- Holds the M12 stud that pushes a crawler's axle outward and tensions its track belt. 20 a year.
- Datum: the stud's axis where it crosses the plane of the chassis wall's face.
- The wall ends 33 inboard of the axis. It is 8 thick, and M4 screws can come through from behind.
- Outboard of the wall's end, a block stands 3 proud of the face.
- A chain passes 8.5 to 18.5 inboard of the axis, its connecting link included. Its runs are 15 above and below at the wall, and diverge outward.
- The axle is 156 out. Its rod end reaches back to 106, and a lock nut 14.4 high goes between it and the strut.
- The stud sits 38 deep in service, and must run back another 22 for assembly.
- Thrust: 2.4 kN along the stud at peak torque.

The thrust line lies outside the chain, but the only wall to push on lies inside it. The strut therefore has to pass between the chain's runs. An 8 mm web does that, joining a 22 mm barrel to a foot 32 wide and 22 high.

The offset load tries to lift the foot's heel. About the toe it makes 2,400 x 34 mm = 82 N m, which puts about 1.5 kN on each of the two heel screws; M4 carries that. Four threads, 10 deep, take the screws from behind.

Barrel and web start 6 mm off the wall, to clear the block. At 84 mm the barrel leaves 7.6 mm beyond the nut for adjustment. Its 12.2 bore is 64 deep, so the stud can run back 60. The foot tapers into a rib along the web's inner edge, and 3 mm fillets ease the web's roots. A cross hole takes a set screw against the stud. I mill it from 6061-T6, from both sides.

CAD program (FreeCAD, mm):

```python
"""Drive strut."""

import math

import FreeCAD as App
import Part
from FreeCAD import Vector

PITCH = {3: 0.5, 4: 0.7, 5: 0.8, 6: 1, 8: 1.25, 10: 1.5, 12: 1.75}
TAP_DRILL = {3: 2.5, 4: 3.3, 5: 4.2, 6: 5}
FOOT_THREAD = 10
DRIVE_STRUT_X = 286
STRUT_D, STRUT_START, STRUT_L, STRUT_BORE, STRUT_DEPTH = 22, 6, 84, 12.2, 64
WEB_T, WEB_FILLET, WEB_TIP_X = 8, 3, 250  # the web lies behind the barrel
FOOT_X, FOOT_L, FOOT_SCREW_X, FOOT_SCREW_Z = (220, 252), 14, (228, 244), 7
FOOT_KNEE_X, FOOT_KNEE_Y, FOOT_KNEE_R = 248, 36, 12  # where the foot has narrowed to a rib
STRUT_SET_Y = 52
X, Y, Z = Vector(1, 0, 0), Vector(0, 1, 0), Vector(0, 0, 1)


def bore(d, depth, at, along):
    return Part.makeCylinder(d / 2, depth, at, along)


def drilled(d, depth, at, along):
    """A blind hole that ends in the drill's point."""
    point = Part.makeCone(d / 2, 0, 0.3 * d, at + along * depth, along)
    return bore(d, depth, at, along).fuse(point)


def tapped(d, depth, at, along):
    """A blind thread, drilled three pitches deeper."""
    drill = drilled(TAP_DRILL[d], depth + 3 * PITCH[d], at, along)
    return drill.fuse(bore(d, depth, at, along))


def strut_corners(strut_x):
    """A strut from above; the origin is on the barrel's axis, at the cross wall."""
    heel, toe, edge = FOOT_X[0] - strut_x, FOOT_X[1] - strut_x, STRUT_D  # the edge is clear of the barrel
    return (toe, STRUT_START), (edge, STRUT_START), (edge, STRUT_L), (WEB_TIP_X - strut_x, STRUT_L), (FOOT_KNEE_X - strut_x, FOOT_KNEE_Y), (heel, FOOT_L), (heel, 0), (toe, 0)


def fillet_upright(shape, x, y, radius):
    """Round the vertical edge at x, y of a prism centred on z = 0."""
    edges = [e for e in shape.Edges if e.CenterOfMass.distanceToPoint(Vector(x, y, 0)) < 1e-4]
    return shape.makeFillet(radius, edges)


def strut_plan(strut_x):
    points = [Vector(x, y, -STRUT_D) for x, y in strut_corners(strut_x)]
    plan = Part.Face(Part.makePolygon(points + points[:1])).extrude(Z * (2 * STRUT_D))
    plan = fillet_upright(plan, FOOT_X[1] - strut_x, STRUT_START, 3.2)
    return fillet_upright(plan, FOOT_KNEE_X - strut_x, FOOT_KNEE_Y, FOOT_KNEE_R)


strut_x = DRIVE_STRUT_X

heel, toe = FOOT_X[0] - strut_x, FOOT_X[1] - strut_x

# section across the barrel, the web and the foot
r, web = STRUT_D / 2, WEB_T / 2
root = -math.sqrt(r**2 - web**2)  # where the web meets the barrel
barrel = Part.Arc(Vector(root, 0, -web), Vector(r, 0, 0), Vector(root, 0, web)).toShape()
foot = Part.makePolygon([
    Vector(root, 0, web),
    Vector(toe, 0, web),
    Vector(toe, 0, r),
    Vector(heel, 0, r),
    Vector(heel, 0, -r),
    Vector(toe, 0, -r),
    Vector(toe, 0, -web),
    Vector(root, 0, -web),
])
section = Part.Face(Part.Wire([barrel] + foot.Edges))
part = section.extrude(Y * STRUT_L)
web_edges = [e for e in part.Edges if abs(e.Length - STRUT_L) < 1e-4 and abs(e.CenterOfMass.z) < WEB_T]
part = part.makeFillet(WEB_FILLET, web_edges)

part = part.common(strut_plan(strut_x))
part = part.cut(drilled(STRUT_BORE, STRUT_DEPTH, Vector(0, STRUT_L, 0), Y * -1))
part = part.cut(bore(4, STRUT_D, Vector(0, STRUT_SET_Y, 0), X))
for x in FOOT_SCREW_X:
    for up in (-1, 1):
        part = part.cut(tapped(4, FOOT_THREAD, Vector(x - strut_x, 0, up * FOOT_SCREW_Z), Y))

result = part.removeSplitter()
Part.show(result)
```
